Design the finger for a two-jaw robot gripper; both jaws use the same one. z = 0 is its seat on the jaw block, and x = 0 is the plane where the closed fingers meet.

- Seat: x = 5 to 30.5, 36 mm wide.
- Under the block's 7 mm web, a slide carriage has M3 threads, 3 mm deep, at x = 15.5 and 25.5, y = ±7.5. The web has clearance holes.
- Grip: 70 N anywhere up to the tip, or 150 N within 17 mm of the seat.
- The carriage bears 7.35 N m, measured from a line 22 mm below the seat.
- Rubber pads, 1 mm thick, do the gripping: one near the seat, one reaching to about 50 mm.
- The tip should be narrow enough for small parts.
- Users replace fingers with a hex key. 600 a year.

Length trades reach against the slide. At 64 mm, 70 N on the tip loads the carriage with 70 × 86 = 6.0 N m of its 7.35.

The finger narrows from 36 mm at the foot to 2.4 mm at the tip, while most of it stays about 11 mm thick. With the load at the tip, stress stays near 6 MPa from z = 20 to 50. ABS carries that well if the layers run lengthwise, so the finger is printed on its gripping face.

The foot is 6.6 mm thick: an M3 x 16 screw passes it and the web and still gets 2.4 mm of thread. A 22 mm wide pocket behind the blade gives access to the four countersunk heads, and the walls beside it brace the blade.

Two recesses hold the pads 0.4 mm proud of the plastic, so rubber meets first. Slanted ribs mark the back.

The part in FreeCAD (millimetres):

```python
"""Finger. z = 0 on the jaw block, x = 0 the face of its pads."""

import math
import FreeCAD as App
import Part
from FreeCAD import Vector

TOOL_LENGTH = 160  # front of the actuator that rolls the gripper to the finger tips
M3_CLEAR = 3.4
M3_SINK = 6.7
SMALL_LENGTH = 46
OUTPUT_PROUD = 1
COUPLER_LENGTH = 7
CUP_FLOOR = 3
GRIP_FORWARD = OUTPUT_PROUD + COUPLER_LENGTH + CUP_FLOOR + SMALL_LENGTH
RAIL_SEAT = 22
CARRIAGE_TOP = 10
CARRIAGE_HOLES = (10, 15)
CARRIAGE_AT = 20.5
JAW_HALF = 18
JAW_WEB = 7
JAW_TOP = RAIL_SEAT + CARRIAGE_TOP + JAW_WEB
FINGER_LENGTH = TOOL_LENGTH - GRIP_FORWARD - JAW_TOP
FINGER_FOOT, FINGER_WIDTH, FINGER_KNEE, FINGER_NOSE, FINGER_TIP = 6.6, 31, (12, 18), (11, 57), 1.2
FINGER_POCKET, RIB_WIDTH, RIB_TOP, RIB_ANGLE, RIB_FIRST, RIB_PITCH, RIB_COUNT, RIB_END, RIB_MARGIN = 22, 1.6, 12.4, 40, 46, 4.2, 6, 21, 2.6
ROOT_PAD, TIP_PAD, GRIP_PAD, FINGER_FACE = (7.5, 17), (20, 52), 1, 0.4  # the rubber pads stand so far out of the face

XZ = App.Placement(Vector(0, 0, 0), App.Rotation(Vector(1, 0, 0), 90))  # normal -y
YZ = App.Placement(Vector(0, 0, 0), App.Rotation(Vector(1, 1, 1), 120))  # normal +x


def both_sides(points):
    return [*points, *[(x, -y) for x, y in points]]


def rounded(corners):
    """A face from corners (x, y) or (x, y, radius)."""
    points = [Vector(corner[0], corner[1], 0) for corner in corners]
    ends, arcs = [], []
    for i, (x, y, *radius) in enumerate(corners):
        point = points[i]
        if not radius:
            ends.append((point, point))
            continue
        back = (points[i - 1] - point).normalize()
        ahead = (points[(i + 1) % len(points)] - point).normalize()
        half = back.getAngle(ahead) / 2
        reach = radius[0] / math.tan(half)
        middle = point + (back + ahead).normalize() * (radius[0] / math.sin(half) - radius[0])
        start, end = point + back * reach, point + ahead * reach
        ends.append((start, end))
        arcs.append((i, Part.Arc(start, middle, end).toShape()))
    arcs = dict(arcs)
    edges = []
    for i in range(len(points)):
        if i in arcs:
            edges.append(arcs[i])
        edges.append(Part.LineSegment(ends[i][1], ends[(i + 1) % len(points)][0]).toShape())
    return Part.Face(Part.Wire(edges))


def slot(start, end, width):
    """A face with round ends about two points."""
    along = (end - start).normalize() * (width / 2)
    side = Vector(-along.y, along.x, 0)
    return Part.Face(Part.Wire([
        Part.LineSegment(start + side, end + side).toShape(),
        Part.Arc(end + side, end + along, end - side).toShape(),
        Part.LineSegment(end - side, start - side).toShape(),
        Part.Arc(start - side, start - along, start + side).toShape(),
    ]))


def prism(face, start, end, plane):
    """Extrudes a face between two heights above a plane."""
    solid = face.translated(Vector(0, 0, start)).extrude(Vector(0, 0, end - start))
    return solid.transformed(plane.toMatrix())


def block(x, y, z):
    """A box between pairs of coordinates."""
    return Part.makeBox(x[1] - x[0], y[1] - y[0], z[1] - z[0], Vector(x[0], y[0], z[0]))


def sunk(face, depth, at, head=M3_SINK):
    """Countersunk clearance holes, from above the given height."""
    sink = (head - M3_CLEAR) / 2
    holes = []
    for x, y in at:
        hole = Part.makeCylinder(M3_CLEAR / 2, depth, Vector(x, y, face - depth))
        cone = Part.makeCone(M3_CLEAR / 2, head / 2, sink, Vector(x, y, face - sink))
        holes.append(hole.fuse(cone))
    return holes


JAW_HOLES = both_sides([(CARRIAGE_AT + way * CARRIAGE_HOLES[0] / 2, CARRIAGE_HOLES[1] / 2) for way in (-1, 1)])


def finger_half(z):
    """Half the width of the finger (along y), which tapers from its foot to its tip."""
    return JAW_HALF + (FINGER_TIP - JAW_HALF) * (z - FINGER_FOOT) / (FINGER_LENGTH - FINGER_FOOT)


def pad_outline(span, inset=0):
    """A recess in the gripping face, or with an inset the rubber pad in it."""
    (start, end), margin = span, RIB_MARGIN + 0.5 + inset
    side = [(finger_half(z) - margin, z, 1.2 - inset) for z in (start + inset, end - inset)]
    return rounded([*side, *[(-y, z, r) for y, z, r in reversed(side)]])


taper = [(JAW_HALF, 0), (JAW_HALF, FINGER_FOOT), (FINGER_TIP, FINGER_LENGTH)]
rise, narrowing = math.tan(math.radians(RIB_ANGLE)), finger_half(0) - finger_half(1)

finger = prism(rounded([(FINGER_FACE, 0), (FINGER_WIDTH, 0), (FINGER_WIDTH, FINGER_FOOT), (*FINGER_KNEE, 4), (*FINGER_NOSE, 2),
                        (FINGER_FACE + 0.8, FINGER_LENGTH), (FINGER_FACE, FINGER_LENGTH)]), -JAW_HALF, JAW_HALF, XZ)
finger = finger.common(prism(rounded([*taper, *[(-y, z) for y, z in reversed(taper)]]), 0, FINGER_WIDTH, YZ))
finger = finger.cut(block((FINGER_KNEE[0], FINGER_WIDTH), (-FINGER_POCKET / 2, FINGER_POCKET / 2), (FINGER_FOOT, FINGER_LENGTH)))

ribs = []  # slanted ribs on the back
for k in range(RIB_COUNT):
    z = RIB_FIRST - k * RIB_PITCH
    y = RIB_MARGIN - finger_half(z)
    run = min(-2 * y / (rise - narrowing), z - RIB_END)
    rib = slot(Vector(y, z, 0), Vector(y + rise * run, z - run, 0), RIB_WIDTH)
    ribs.append(prism(rib, FINGER_NOSE[0] - 1, RIB_TOP, YZ))
finger = finger.multiFuse(ribs).removeSplitter()

for span in (ROOT_PAD, TIP_PAD):
    finger = finger.cut(prism(pad_outline(span), 0, GRIP_PAD, YZ))
for hole in sunk(FINGER_FOOT, FINGER_FOOT, JAW_HOLES):
    finger = finger.cut(hole)

result = finger.removeSplitter()
Part.show(result)
```
